Six small joints of a table saw turn on the same kind of pin: both ends of the riving knife's link, a belt tensioner, a fence roller, the mitre gauge's pivot and a flip-down stop. Each moving piece is 5 mm thick where it turns, with a bore of 10 to 10.1 mm, and must stay free when the pin is fully tightened into an M8 thread, which at its shortest is an 8 mm plate with nothing to spare behind it. At the mitre gauge the pin's outer end lies in a 15 mm recess, at the knife the saw blade runs 15 mm from the mounting face, the load is at most about 200 N across the pin, and with wood dust all round, 3600 are needed a year.

A pin that is tightened hard and still leaves its joint free needs a shoulder. The journal is 5.4 mm long for 5 mm pieces, so 0.4 mm of end play remains, and at 9.95 mm it turns in a 10 mm bore with 0.05 mm to spare.

The M8 end is 8 mm long and does not come out behind the thinnest plate. A relief beside the shoulder lets the thread run out and the shoulder seat flat. It is 6.2 mm in diameter, and there 200 N at 4.7 mm gives 940 / 23.4 = 40 MPa.

The head is 14 mm across and 3.6 mm high. It fits the 15 mm recess and ends 9 mm from the mounting face, 6 mm short of the blade. No spanner would enter that recess, so the head has a 5 mm hexagon socket.

One size for all six joints makes 3600 a year, turned from free-cutting bar and zinc plated.

The part in OpenSCAD (millimetres):

```openscad
// Shoulder pin.

$fn = 96;

LINK_T = 5;
END_PLAY = 0.2;
PITCH = 1.25;  // M8

thread_d = 8;
shank_d = 9.95;
head_d = 14;
tip = -8;
shoulder = 0;
head_z = LINK_T + 2 * END_PLAY;
top = 9;
edge = 0.2;

// The relief at the thread's shoulder and the chamfer at its tip
depth = round(0.7 * PITCH * 10) / 10;
relief_width = ceil(3.2 * PITCH) / 2;

flats = 5;
socket_floor = 6;
eps = 0.01;

// A shaft along z, with a lead-in on its corners
module shaft() {
    rotate_extrude()
        polygon([
            [0, tip],
            [thread_d / 2 - depth, tip],
            [thread_d / 2, tip + depth],
            [thread_d / 2, shoulder - relief_width],
            [thread_d / 2 - depth, shoulder - relief_width],
            [thread_d / 2 - depth, shoulder],
            [shank_d / 2 - edge, shoulder],
            [shank_d / 2, shoulder + edge],
            [shank_d / 2, head_z],
            [head_d / 2 - edge, head_z],
            [head_d / 2, head_z + edge],
            [head_d / 2, top - edge],
            [head_d / 2 - edge, top],
            [0, top]
        ]);
}

// A blind hole, down from the mouth, that ends in the drill's point
module drilled(d, mouth, end) {
    rotate_extrude()
        polygon([
            [0, end - 0.3 * d],
            [d / 2, end],
            [d / 2, mouth],
            [0, mouth]
        ]);
}

// A broached hexagon along z, with room for the chips
module socket(flats, mouth, floor_z) {
    // Half a facet round, so that the drill's corners stay clear of the flats
    rotate([0, 0, 180 / $fn])
        drilled(flats, (mouth + floor_z) / 2, floor_z - 1);
    translate([0, 0, floor_z])
        cylinder(r = flats / sqrt(3), h = mouth - floor_z + eps, $fn = 6);
}

difference() {
    shaft();
    socket(flats, top, socket_floor);
}
```
